Sacks on a palletizing gripper are held down from above by this plate; forty a year. It hangs under the end plate of a guided cylinder, 38 x 91, which has M6 threads at (±13, ±39) from its middle. The long side lies along y, as the sack does.

The cylinder presses with up to 295 N and lifts with 247, so weight counts a little. Sacks are 330 to 550 wide in x and 600 to 700 long. At the narrowest setting 290 is free in x between the forks' bolt heads.

A sensor above looks straight down at the sack, at x = -74, y = 0, with a spot under 10 mm. The plate mustn't block it at any height. Nothing may snag a paper sack, or flake off onto it.

The face that meets the sack should be broad, smooth and free of screw heads. A flat plate of 6061, 152 x 350 x 8, covers half a sack's length and clears the forks easily. It is laser-cut and anodised, so there is no paint to flake.

Four screws come from below, in countersinks. These are about 3.4 deep, so over 4 mm of plate remains under each head.

Beyond the cylinder's end plate 129 mm overhangs. With the load spread evenly, that bends the plate by less than 0.1 mm.

For the sensor, a round notch of 14 mm radius is cut into the long edge. It leaves 7 mm around a 10 mm spot. The opposite edge has the same notch, so the plate fits either way round. The notches' mouths are rounded R8 and the corners R6, against snagging. Two 50 mm holes take off another 85 g.

Laser-cut edges are square and sharp, and where they press on the sack they can cut paper or a hand. So the edges of the outline, the notches and the two 50 mm holes are rounded to R1 on both faces, ahead of anodising.

The model, in build123d:

```python
"""Clamp plate."""

from build123d import *

GUIDED_HOLES = [(x, y) for x in (-13, 13) for y in (-39, 39)]
PAD_X, PAD_Y, PAD_T, PAD_R, PAD_HOLE, PAD_HOLE_Y, PAD_NOTCH, PAD_NOTCH_R = 152, 350, 8, 6, 50, 100, 14, 8
PAD_EDGE = 1  # the cut edges are rounded before anodising, so that they cut neither sack nor hand
CLEARANCE = {3: 3.4, 4: 4.5, 5: 5.5, 6: 6.6, 8: 9, 10: 11}
SUNK_HEAD = 13.44
CUT = Mode.SUBTRACT
PX = (1, 0, 0)
PY = (0, 1, 0)
NZ = (0, 0, -1)


def facing(origin, z_dir, x_dir=None):
    """A place whose z points along z_dir."""
    return Plane(origin, x_dir=x_dir or (PY if z_dir[0] else PX), z_dir=z_dir).location


def pad_outline():
    with BuildSketch() as outline:
        RectangleRounded(PAD_X, PAD_Y, PAD_R)
        with Locations((PAD_X / 2, 0), (-PAD_X / 2, 0)):
            Circle(PAD_NOTCH, mode=CUT)  # the bag sensor looks through here
        fillet(outline.vertices().filter_by(lambda v: abs(abs(v.Y) - PAD_NOTCH) < 0.01), PAD_NOTCH_R)
        with Locations((0, PAD_HOLE_Y), (0, -PAD_HOLE_Y)):
            Circle(PAD_HOLE / 2, mode=CUT)
    return outline.sketch


outline = pad_outline()
with BuildPart() as plate:
    extrude(outline, PAD_T)
    fillet(plate.edges().group_by(Axis.Z)[0] + plate.edges().group_by(Axis.Z)[-1], PAD_EDGE)
    with Locations(*(facing((x, y, 0), NZ) for x, y in GUIDED_HOLES)):
        CounterSinkHole(CLEARANCE[6] / 2, SUNK_HEAD / 2, counter_sink_angle=90)

result = plate.part
```
